Two cast legs carry a robot of 210 kg with its load. They meet under its column with a gap of 140 mm between them, and this part ties them together from below. A foot plate does the same above.

Datum: the legs' lower pads, on the robot's centre. Each leg has a flat pad 24 wide and 124 long, centred 86 to the side. Three M12 bolts come down through it, at 46 forward, 0 and 46 back. They are tightened from above, with the part lying on the bench.

If all the weight goes to one side, the part is pulled sideways with up to 6.5 kN. A light plinth cover hangs below on four M4 screws at ±50 sideways and ±55 fore and aft; its bosses will be made to suit.

Room: 220 wide, 170 deep, 40 down. Dry indoor floor. 60 a year.

A flat plate does all of this, so it is laser-cut from S235, drilled in a jig and painted. It measures 216 × 150 × 20 mm, which covers both pads with 10 mm or more to spare at their outer edges.

Strength does not set the thickness. Through a row of three M12 threads there remain (150 − 36) × 20 = 2,280 mm², so 6.5 kN gives 2.9 MPa. The threads set it: nobody can hold nuts under a plate that lies on the bench, so the six M12 holes are tapped through. 20 mm is 1.7 times the bolt diameter, enough for mild steel to hold a well-tightened bolt. The bolts' clamping carries the side pull by friction.

Four M4 threads, 10 deep, enter from below for the plinth. The corners have a 10 mm radius.

CAD program (build123d, mm):

```python
"""Tie plate. z = 0 is its underside; the legs' lower pads, the brief's datum, lie on its top at z = 20."""

import math
from functools import cache
from typing import NamedTuple
from build123d import *

SIDES = (-1, 1)
PITCH = {2.5: 0.45, 3: 0.5, 4: 0.7, 5: 0.8, 6: 1, 8: 1.25, 12: 1.75}
TAP_DRILL = {2.5: 2.05, 3: 2.5, 4: 3.3, 5: 4.2, 6: 5, 8: 6.8, 12: 10.2}
CLEARANCE = {2.5: 2.9, 3: 3.4, 4: 4.5, 5: 5.5, 6: 6.6, 8: 9, 12: 13.5}
SUNK_HEAD = 2.24
CROSS_ROOT = 70
ROOT_W = 32
LEG_BOLTS = [(CROSS_ROOT + ROOT_W / 2, y) for y in (-46, 0, 46)]
TIE_SIZE = (216, 150, 20)
PLINTH_HOLES = (100, 110)
CUT = Mode.SUBTRACT
FLIP = Rot(180, 0, 0)


class Holes(NamedTuple):
    """Like holes. Each place lies on the face, with z out of the metal. kind: clear, sunk, tap, tap through, ream, ream blind or plain."""
    kind: str
    size: float
    depth: float
    places: list
    fine_pitch: float = 0


def grid(width, depth, z=0):
    return [Pos(x * width / 2, y * depth / 2, z) for x in SIDES for y in SIDES]


def within(frames, places):
    return [f * p for f in frames for p in places]


def broken(profile):
    """A profile of (r, z) or (r, z, chamfer) with its chamfers drawn."""
    points = []
    for before, here, after in zip(profile[-1:] + profile[:-1], profile, profile[1:] + profile[:1]):
        for other in (before, after) if len(here) > 2 else ():
            share = here[2] / math.dist(here[:2], other[:2])
            points.append((here[0] + (other[0] - here[0]) * share, here[1] + (other[1] - here[1]) * share))
        if len(here) == 2:
            points.append(here)
    return points


def outline(points, plane=Plane.XY):
    with BuildSketch(plane) as sketch:
        with BuildLine():
            Polyline(*points, close=True)
        make_face()
    return sketch.sketch


def turn(profile, mode=Mode.ADD):
    revolve(outline(broken(profile), Plane.XZ), Axis.Z, mode=mode)


@cache
def hole_shape(kind, size, depth):
    radius = (CLEARANCE[size] if kind in ("clear", "sunk") else size) / 2
    wall, tip = [(radius, 1), (radius, -depth)], -depth
    if kind == "sunk":
        rim = SUNK_HEAD * size / 2
        wall[:1] = [(rim + 1, 1), (radius, radius - rim)]
    if kind == "tap":
        core, floor = TAP_DRILL[size] / 2, -depth - 3 * PITCH[size]
        wall, tip = wall + [(core, -depth), (core, floor)], floor - 0.6 * core
    if kind == "ream blind":
        wall, tip = [(radius, 1), (radius, -depth - 1)], -depth - 1 - 0.6 * radius
    with BuildPart() as part:
        turn([(0, 1), *wall, (0, tip)])
    return part.part


def drill(*sets):
    for holes in sets:
        shape = hole_shape(*holes[:3])
        with Locations(*holes.places):
            add(shape, mode=CUT)


def slab(size, radius=10, y=0):
    with BuildSketch() as sketch:
        with Locations((0, y)):
            RectangleRounded(*size[:2], radius)
    extrude(sketch.sketch, size[2])


def leg_bolt_places(z):
    return [Pos(side * x, y, z) for side in SIDES for x, y in LEG_BOLTS]


def tie_holes():
    return [Holes("tap through", 12, TIE_SIZE[2], leg_bolt_places(TIE_SIZE[2])), Holes("tap", 4, 10, within([FLIP], grid(*PLINTH_HOLES)))]


with BuildPart() as part:
    slab(TIE_SIZE)
    drill(*tie_holes())

result = part.part
```
